At the end of a robot's welding torch, this part carries current, wire and shielding gas from the bent neck to the contact tip. Lengths count forward from the neck's end face.

- Neck: 16 mm outside, threaded M12 × 1, 14 mm deep.
- Contact tip: M8 thread 8 mm long, its shoulder at 32 mm.
- Nozzle insulator: screws on with M16 × 1, from 6 to 17 mm. Its skirt runs back over the joint, with 18.2 mm of room inside.
- A wire liner, 3.5 mm thick, runs through to the tip. Gas flows round it, and must come out evenly into the nozzle behind the tip.
- 500 A at 60% duty, hot, with spatter.
- Fitters change it with an ordinary spanner.
- 200 a year for new torches.

Current and heat ask for copper, and every surface but the flats and holes is round, so I turn it.

A stub of M12 × 1, 12 mm long, screws into the neck. A relief of 10.5 mm behind its thread lets the 18 mm collar seat firmly. That relief is the narrowest place: round the 6.8 mm bore it leaves 50 mm², or 10 A/mm² at 500 A, over just 2 mm. The whole part makes about 2 W.

The bore is the M8 thread's drill size, so one drill serves gas and tip. Round the liner it leaves 27 mm² for gas. Two cross holes of 3 mm open on four sides and give 28 mm², so they don't choke the flow. They lie at 21 mm, between the nozzle insulator and the tip's thread.

The M16 × 1 thread sits just ahead of the collar. The front is 14 mm thick, with two flats for a 12 mm spanner.

The model, in build123d:

```python
"""Tip holder."""

import functools
import math
from collections import namedtuple
from build123d import *

Flat = namedtuple("Flat", "way level spots size stock open", defaults=[0])  # milled face: a diameter or (length, width, corner); open: hole in its middle
Seat = namedtuple("Seat", "way level spots d depth cored", defaults=[0])  # H7 bore with a lead-in; cored: the hole that is there before
Drill = namedtuple("Drill", "way level spots d depth sink", defaults=[None])  # through hole; sink: counterbore (diameter, depth)
Tap = namedtuple("Tap", "way level spots d depth through", defaults=[False])
CENTRE = [(0, 0)]
PITCH = {3: 0.5, 4: 0.7, 5: 0.8, 6: 1, 8: 1.25, 10: 1.5, 12: 1.75, 20: 2.5, 25: 1.5}
LEAD = 0.5  # lead-in chamfer
POINT = 140  # drill point
REAM_STOCK, REAM_RUN_OUT = 0.2, 1.5


def tan(a):
    return math.tan(math.radians(a))


Clip = namedtuple("Clip", "groove outside width")
NECK_D = 16
TIP_HOLDER_L = 32
TIP_THREAD = 8
COLLAR_T = 3
NOZZLE_THREAD = (16, COLLAR_T + 2)  # M16 x 1, from and to
STUB_D = 12
STUB_THREAD = (-12, -2)
STUB_RELIEF = Clip(10.5, STUB_D + 1, -STUB_THREAD[1]), 0  # lets the collar seat on the neck
GAS_BORE = 6.8  # the tip's tapping size, right through: the gas flows round the liner
TIP_HOLDER_PROFILE = [(GAS_BORE / 2, STUB_THREAD[0]), (STUB_D / 2, STUB_THREAD[0], LEAD), (STUB_D / 2, 0), (NECK_D / 2 + 1, 0), (NECK_D / 2 + 1, COLLAR_T), (NECK_D / 2, COLLAR_T), (NECK_D / 2, NOZZLE_THREAD[0]),
                      (7, NOZZLE_THREAD[0] + 1), (7, TIP_HOLDER_L, LEAD), (GAS_BORE / 2, TIP_HOLDER_L)]
TIP_HOLDER_FLATS = [Flat("+Z", TIP_HOLDER_L - 6, [(s * 9, 0) for s in (-1, 1)], (6, 16, 3), 6)]  # for a spanner of 12
TIP_HOLDER_CUTS = [Tap("+Z", TIP_HOLDER_L, CENTRE, TIP_THREAD, TIP_THREAD + 1), *(Drill(way, 7, [(0, 21)], 3, 14) for way in ("+X", "+Y"))]
FROM_BASE = (Align.CENTER, Align.CENTER, Align.MIN)
WAYS = {sign + axis: Vector(*(s * (axis == a) for a in "XYZ")) for sign, s in (("+", 1), ("-", -1)) for axis in "XYZ"}


def point(way, level, spot):
    return Vector(*spot[:"XYZ".index(way[1])], level, *spot["XYZ".index(way[1]):])


def plane(way, level, spot=(0, 0)):
    return Plane(point(way, level, spot), x_dir=(0, 1, 0) if way[1] == "X" else (1, 0, 0), z_dir=WAYS[way])


def places(way, level, spots):
    return [plane(way, level, spot).location for spot in spots]


def chamfered(profile):
    """The points of a profile; a third number on a point is its chamfer."""
    out = []
    for before, p, after in zip(profile[-1:] + profile[:-1], profile, profile[1:] + profile[:1]):
        out += [tuple(a + (b - a) * p[2] / math.dist(p[:2], q[:2]) for a, b in zip(p[:2], q[:2])) for q in (before, after)] if len(p) > 2 else [p]
    return out


def turned(profile):
    """The solid of a profile (radius, z)."""
    with BuildPart() as piece:
        with BuildSketch(Plane.XZ):
            Polygon(*chamfered(profile), align=None)
        revolve(axis=Axis.Z)
    return piece.part


def boss(way, level, spots, d, height, mode=Mode.ADD):
    with Locations(*places(way, level, spots)):
        Cylinder(d / 2, height, align=FROM_BASE, mode=mode)


def pad(way, level, spots, size, height, taper=0, mode=Mode.ADD, turn=0):
    """A rectangle (length, width, corner radius), extruded."""
    for spot in spots:
        with BuildSketch(plane(way, level, spot)) as outline:
            if 2 * size[2] == min(size[:2]):
                SlotOverall(max(size[:2]), min(size[:2]), rotation=90 * (size[1] > size[0]) + turn)
            else:
                RectangleRounded(*size, rotation=turn)
        extrude(outline.sketch, height, taper=taper, mode=mode)


def blind_end(d, depth):
    return [(d / 2, -depth), (0, -depth - d / 2 / tan(POINT / 2))]


def cutter(f):
    """What a feature takes away, below and above z = 0."""
    if isinstance(f, Flat):
        with BuildPart() as room:
            (pad if isinstance(f.size, tuple) else boss)("+Z", 0, CENTRE, f.size, f.stock + 0.5)
        return room.part
    r = f.d / 2
    if isinstance(f, Seat):
        wall = [(r + LEAD + 0.2, 0.2), (r, -LEAD), (r, -f.depth), (0, -f.depth)]
    elif isinstance(f, Drill) and f.sink:
        wall = [(f.sink[0] / 2, 0.2), (f.sink[0] / 2, -f.sink[1]), (r, -f.sink[1]), (r, -f.depth), (0, -f.depth)]
    elif isinstance(f, Drill) or f.through:
        wall = [(r, 0.2), (r, -f.depth), (0, -f.depth)]
    else:
        core, beyond = (f.d - PITCH[f.d], 3 * PITCH[f.d]) if isinstance(f, Tap) else (f.d - REAM_STOCK, REAM_RUN_OUT)
        wall = [(r, 0.2), (r, -f.depth), (core / 2, -f.depth), *blind_end(core, f.depth + beyond)]
    return turned([(0, 0.2), *wall])


def machine(features):
    """Cuts a list of machined features from the piece that is being built."""
    if features:
        add([tool.moved(at) for f in features for tool in [cutter(f)] for at in places(f.way, f.level, f.spots)], mode=Mode.SUBTRACT, clean=False)


def grooved_shaft(profile, features, clip, face):
    with BuildPart() as shaft:
        add(turned(profile))
        add(make_ring(clip.groove, clip.outside, clip.width).moved(Pos(0, 0, face - clip.width)), mode=Mode.SUBTRACT)
        machine(features)
    return shaft.part


@functools.cache
def make_ring(bore_d, outside, width, edge=0.0):
    corner = (edge,) if edge else ()
    return turned([(bore_d / 2, 0), (outside / 2, 0, *corner), (outside / 2, width, *corner), (bore_d / 2, width)])


result = grooved_shaft(TIP_HOLDER_PROFILE, TIP_HOLDER_FLATS + TIP_HOLDER_CUTS, *STUB_RELIEF)
```
